A flat rubber suction cup, 70 mm across, hangs from a steel plunger, and this part joins the two. The plunger ends in a hexagon shoulder 16 mm across flats with an M10 × 1 spigot reaching 9 mm below it. The cup has a flat top 38 mm across and a roof 5.3 mm thick with a 15.5 mm hole. A hollow M5 screw with a 22 mm head goes up into the spigot and clamps the roof from inside, and the joint must hold vacuum at −60 kPa. The cup pulls with up to 190 N and can be knocked sideways with 200 N. Sixteen are needed a year.

Left alone, the cup's rubber roof would fold round the 16 mm shoulder under load. A 42 mm disc backs the whole 38 mm top with 2 mm to spare all round.

It is turned from 6061, with the thread and the face that meets the shoulder cut in one chucking, so that the disc sits square. At 4.5 mm thick, even with all 190 N at the cup's 19 mm radius, the bending at the shoulder is about 12 MPa.

Below the disc a 16 mm boss runs down to the end of the spigot. It stretches the cup's hole by 0.5 mm, which centres and seals it. It is also the stop for the screw: the boss is 4.5 mm long and the roof 5.3 mm thick, so the head squeezes the rubber by 0.8 mm, or 15%, however hard it is tightened. M10 × 1 runs through the full 9 mm, and sealant closes it. The rims are chamfered by 0.8 mm.

CAD program (build123d, mm):

```python
"""Backing disc."""

from build123d import *

PLUNGER_D = 10
PLUNGER_SPIGOT_L = 9
DISC_D, DISC_T, DISC_EDGE = 42, 4.5, 0.8
DISC_BOSS_D = 16


def half_section(points):
    """Half the section of a round piece, from (diameter, z) corners."""
    with BuildSketch(Plane.XZ, mode=Mode.PRIVATE) as section:
        Polygon(*[(d / 2, z) for d, z in points], align=None)
    return section.sketch


DISC_OUTSIDE = [
    (DISC_BOSS_D - 1, -PLUNGER_SPIGOT_L), (DISC_BOSS_D, 0.5 - PLUNGER_SPIGOT_L), (DISC_BOSS_D, -DISC_T), (DISC_D - 2 * DISC_EDGE, -DISC_T),
    (DISC_D, DISC_EDGE - DISC_T), (DISC_D, -DISC_EDGE), (DISC_D - 2 * DISC_EDGE, 0),
]

with BuildPart() as disc:
    revolve(half_section([(PLUNGER_D, -PLUNGER_SPIGOT_L), *DISC_OUTSIDE, (PLUNGER_D, 0)]), Axis.Z)  # M10 x 1

result = disc.part
```
